The waist motor of a painting robot is lowered into its turret through an opening in the top. Close that opening against overspray and dropped tools; it is opened only to service the motor. From the waist axis, the opening has a radius of 84.5 mm and a flat side 67.5 mm ahead. Round it is a level face, left as cast, with five M5 threads, 11 mm deep, at 90.5 mm radius. One is straight behind, and the others follow at 67.5° steps to both sides. A soft rubber gasket, 3 mm thick and squeezed to 2.4 mm, lies on the face. Ahead, the shoulder casting rises from 78 mm. Nothing else limits the height. 300 a year.

A flat cover over a flat face needs no forming, so this is a blank laser-cut from S235 sheet. It is then tumbled, because hands meet its edge, and painted.

The outline follows the opening: 96 mm radius with a flat 73 mm ahead. That leaves 11.5 mm of overlap on the round side and 5.5 mm at the flat, and keeps 5 mm from the rising casting. The two corners at the flat are rounded by 10 mm.

The sheet is 3 mm thick. The screws are 107 mm apart round the rim but 128 mm apart along the flat, and there the plate has to press the gasket by its own stiffness. The soft, thick gasket asks little force for its 0.6 mm of squeeze.

Five 5.5 mm holes take the M5 screws.

CAD program (CadQuery, mm):

```python
"""Turret lid."""

import math
import cadquery as cq

CLEARANCE = {3: 3.4, 4: 4.5, 5: 5.5, 6: 6.6, 8: 9, 10: 11, 12: 14, 16: 18}


def polar(r, angle):
    return r * math.cos(math.radians(angle)), r * math.sin(math.radians(angle))


LID_T = 3
LID = (96, 73)
LID_SCREWS = [polar(90.5, 90 + 67.5 * k) for k in range(-2, 3)]


def lid_blank(r, flat):
    x = math.sqrt(r**2 - flat**2)
    return (
        cq.Workplane("XY")
        .moveTo(-x, -flat)
        .threePointArc((0, r), (x, -flat))
        .close()
        .extrude(LID_T)
        .edges("|Z")
        .fillet(10)
    )


lid = (
    lid_blank(*LID)
    .faces(">Z")
    .workplane(origin=(0, 0, LID_T))
    .pushPoints(LID_SCREWS)
    .hole(CLEARANCE[5])
)

result = lid
```
